- Holds a loose coil of two 8 mm cables on a drive unit that swivels 90° each way under a vehicle.
- Datum: the swivel axis; heights from the floor.
- Between its extremes the coil's mean radii run from 67 to 102 mm.
- In the middle stands a spring 74 mm across, which shifts up to 4 mm sideways as the unit rocks.
- The wheels' inner faces are 127 mm to each side and reach 150 mm high.
- A junction box below reaches 137 mm. The cables rise from it at 78°, on radii of 78 and 86 mm, and lie level from 40°.
- A cable clamp sits at 30°, its M4 screw on a radius of 66 mm.
- Fixing points: M4 threads at (±96, ±25), in faces 120 mm high.
- Load: the cables' weight and rubbing. 400 a year.

The cables need a smooth ring channel that can't chafe them. I mould it in polypropylene, which is slippery, insulating and tough. Ring, walls and legs come out in one shot, and every face can be drawn along the axis, so the tool needs no slides. That keeps it affordable for 400 a year.

The ring runs from 43 to 120 mm radius. This leaves 6 mm to the spring, more than its 4 mm of shift, and 7 mm to the wheels. Between the 2 mm walls the coil opens and closes freely, as its cables reach only from 63 to 106 mm.

The floor starts at 138 mm, just above the junction box. Walls that stand 10 mm above the floor's upper face keep 8 mm cables in. A window from 40° to 84° lets them up.

Four hollow legs reach down to the threads. Their 3 mm feet hold the screw heads deep inside, away from the cables. Walls and legs have draft, and the walls' rims are rounded.

The floor's upper edges are rounded to 1 mm round the window, where the cables come up, and round the four leg bores, which lie 95 to 104 mm from the axis, where the cables slide. Left sharp, these edges would chafe them. Rounded, they still draw along the axis.

The model, in CadQuery:

```python
"""Loop tray. An open ring on the drive unit: the swivel cables' coil opens and closes between its two walls, clear of the spring and the tyres."""

from math import cos, radians, sin
import cadquery as cq

LOOP_EAR = 16
BLOCK_X = 92
PLATE_T = 8
PLATE_TOP, LOOP_TRAY_R, LOOP_TRAY_Z, LOOP_TRAY_T, LOOP_TRAY_LEG_Y = 120, (43, 120), (138, 150), 2, 25
COIL_R, COIL_START, COIL_WINDOW = 82, 30, (40, 84)  # the swivel cables' coil, clockwise from its clamp on the tray
CLEAR = {3: 3.4, 4: 4.5, 5: 5.5, 6: 6.6, 8: 9}


def polar(r, angle):
    return r * cos(radians(angle)), r * sin(radians(angle))


def both_ends(spots):
    return [*spots, *[(-u, -v) for u, v in spots]]


def plane_at(z):
    return cq.Workplane("XY", origin=(0, 0, z))


def cones(a, b, da, db, spots):
    cone = cq.Solid.makeCone(da / 2, db / 2, b - a)
    return plane_at(a).pushPoints(spots).eachpoint(lambda loc: cone.moved(loc), True)


def rims(body, z, r):
    return body.edges("%CIRCLE").filter(lambda e: abs(e.Center().z - z) < 0.01 and abs(e.radius() - r) < 0.01)


COIL_SCREW = polar(COIL_R - LOOP_EAR, COIL_START)
LOOP_TRAY_LEGS = both_ends([(BLOCK_X + PLATE_T / 2, y) for y in (-LOOP_TRAY_LEG_Y, LOOP_TRAY_LEG_Y)])

(inner, outer), (low, high), t, draft = LOOP_TRAY_R, LOOP_TRAY_Z, LOOP_TRAY_T, 0.2

tray = (
    cq.Workplane("XZ")
    .polyline([
        (inner, low), (outer, low), (outer - draft, high), (outer - t + draft, high), (outer - t, low + t),
        (inner + t, low + t), (inner + t - draft, high), (inner + draft, high),
    ])
    .close()
    .revolve(360, (0, 0), (0, 1))
)
tray = tray.faces(">Z").edges().fillet(0.6)
tray = tray.edges("%CIRCLE").filter(lambda e: abs(e.Center().z - low - t) < 0.01).fillet(1)

# the cables come up through it from the junction box
mouth = [polar(COIL_R + r, a) for r, a in ((-12, COIL_WINDOW[0]), (18, COIL_WINDOW[0]), (18, COIL_WINDOW[1]), (-12, COIL_WINDOW[1]))]
tray = tray.cut(plane_at(low).polyline(mouth).close().extrude(t).edges("|Z").fillet(5))
# the window's upper edges; the walls' rings are longer
tray = tray.edges().filter(lambda e: abs(e.Center().z - low - t) < 0.01 and e.Length() < 100).fillet(1)

tray = tray.cut(plane_at(low).pushPoints([COIL_SCREW]).circle(CLEAR[4] / 2).extrude(t))

tray = tray.union(cones(PLATE_TOP, low, 12, 12 + 3 * draft, LOOP_TRAY_LEGS))
tray = tray.cut(cones(PLATE_TOP + 3, low + t, 8.4, 8.4 + 3 * draft, LOOP_TRAY_LEGS))
tray = rims(tray, low, 6 + 1.5 * draft).fillet(0.8)
tray = rims(tray, PLATE_TOP + 3, 4.2).fillet(0.6)
tray = rims(tray, low + t, 4.2 + 1.5 * draft).fillet(1)  # the cables slide across the bores
tray = tray.cut(plane_at(PLATE_TOP).pushPoints(LOOP_TRAY_LEGS).circle(CLEAR[4] / 2).extrude(3))

result = tray
```
